Two battery boxes stand in line on each side of a rover's centre bay. Design what carries a pair. Measure x outward and y lengthwise from the rover's middle, and z from the top of the frame.

- It is welded onto two crossmembers, 38 mm wide, centred at y = -365 and 365.
- Free width: x from 158 to 440.
- Boxes: 190 x 330 mm, about 18 kg each, centred at x 311, y -177 and 177. Each box's floor reaches 36 mm further inboard and 12 mm further outboard.
- Each box is held by two M6 studs, 115 mm inboard of its centre and 110 mm either side of it, which screw into tapped bosses welded on from beneath.
- Outboard, each box's floor slides under a keeper, a wedge 690 mm long at x 408 to 422 and z 6.5 to 27.5, which is welded to what you design.
- Rough ground; take three times the weight.
- Mud and hose water must run out.
- 24 a year.

Flat sheet would sag between the crossmembers, 692 mm apart inside, so the job is to get depth without weight. I fold a channel from 3 mm 5052-H32: 265 mm wide, 768 long to cover both crossmembers, with a 28 mm lip along each side. The boxes' floors are 238 mm wide and drop in between the lips.

Under each box a 150 x 280 mm window saves weight, but the box's floor covers it, so mud falls through only when the box is out. With the windows alone, water would have only the tray's open ends to run to while the boxes are in, and mud would stay in the 24 mm gap between them. So the tray has a slot in the middle of that gap, 150 mm across the tray and 20 mm lengthwise. It lies in line with the windows, and the section there is no weaker than beside them. The section that is left has a modulus of about 1,280 mm3. Two boxes weigh 353 N, so the bending moment is 353 x 0.692 / 8 = 30.5 N m and the stress 24 MPa. At three times the weight it is 71 MPa, well inside what the sheet bears away from its welds. Along the keeper's weld the sheet yields at only about 65 MPa, but there the keeper raises the modulus to about 2,050 mm3, and the stress falls to 45 MPa.

Four 6.6 mm holes pass the studs. The windows' corners are rounded to 25 mm. Laser and press brake do it all.

CAD program (FreeCAD, mm):

```python
"""Battery tray. x = 0 is its inboard edge, 160 mm from the rover's middle; y = 0 is the rover's middle and z = 0 the top of the frame."""

import FreeCAD as App
import Part
from FreeCAD import Vector

CLEAR = {3: 3.4, 4: 4.5, 5: 5.5, 6: 6.6, 8: 9, 10: 11, 12: 13.5, 16: 17.5}  # clearance holes, ISO 273 medium
RAIL_HALF = 1115
RAIL_WIDE = 38
CROSS_Y = 365
BAY = (CROSS_Y + RAIL_WIDE / 2, RAIL_HALF - RAIL_WIDE)  # an end bay, from the crossmember to the end rail
TRAY_X, TRAY, TRAY_LIP = (160, 425), 3, 28
BATTERY = (190, 330, 179)
BATTERY_AT = (311, 177)
BATTERY_KNOBS = [(-BATTERY[0] / 2 - 20, j * 110) for j in (-1, 1)]
TRAY_DRAIN = (150, 20)  # a slot in the gap between the boxes, whose floors cover the windows: across the tray and lengthwise


def trough(inset, radius):
    """Block of the tray's length, set in from its sides and bottom, with the two long bottom edges rounded."""
    block = Part.makeBox(TRAY_X[1] - TRAY_X[0] - 2 * inset, 2 * BAY[0], TRAY_LIP - inset, Vector(inset, -BAY[0], inset))
    edges = [e for e in block.Edges if abs(e.CenterOfMass.z - inset) < 0.01 and abs(e.CenterOfMass.y) < 0.01]
    return block.makeFillet(radius, edges)


def window(x, y, wide, long, radius):
    """Cutter through the floor, centred on x and y, with round corners."""
    block = Part.makeBox(wide, long, TRAY, Vector(x - wide / 2, y - long / 2, 0))
    return block.makeFillet(radius, [e for e in block.Edges if e.BoundBox.ZLength > TRAY / 2])


def slot(x, y, overall, wide):
    """Cutter through the floor, centred on x and y, with round ends along x."""
    r = wide / 2
    h = overall / 2 - r
    outline = Part.Wire([
        Part.LineSegment(Vector(x - h, y - r, 0), Vector(x + h, y - r, 0)).toShape(),
        Part.Arc(Vector(x + h, y - r, 0), Vector(x + h + r, y, 0), Vector(x + h, y + r, 0)).toShape(),
        Part.LineSegment(Vector(x + h, y + r, 0), Vector(x - h, y + r, 0)).toShape(),
        Part.Arc(Vector(x - h, y + r, 0), Vector(x - h - r, y, 0), Vector(x - h, y - r, 0)).toShape(),
    ])
    return Part.Face(outline).extrude(Vector(0, 0, TRAY))


tray = trough(0, 2 * TRAY).cut(trough(TRAY, TRAY))

middle = BATTERY_AT[0] - TRAY_X[0]
cutters = [slot(middle, 0, *TRAY_DRAIN)]
for j in (-1, 1):
    y = j * BATTERY_AT[1]
    cutters.append(window(middle, y, 150, 280, 25))
    for knob in BATTERY_KNOBS:
        cutters.append(Part.makeCylinder(CLEAR[6] / 2, TRAY, Vector(middle + knob[0], y + knob[1], 0)))

result = tray.cut(cutters).removeSplitter()
Part.show(result)
```
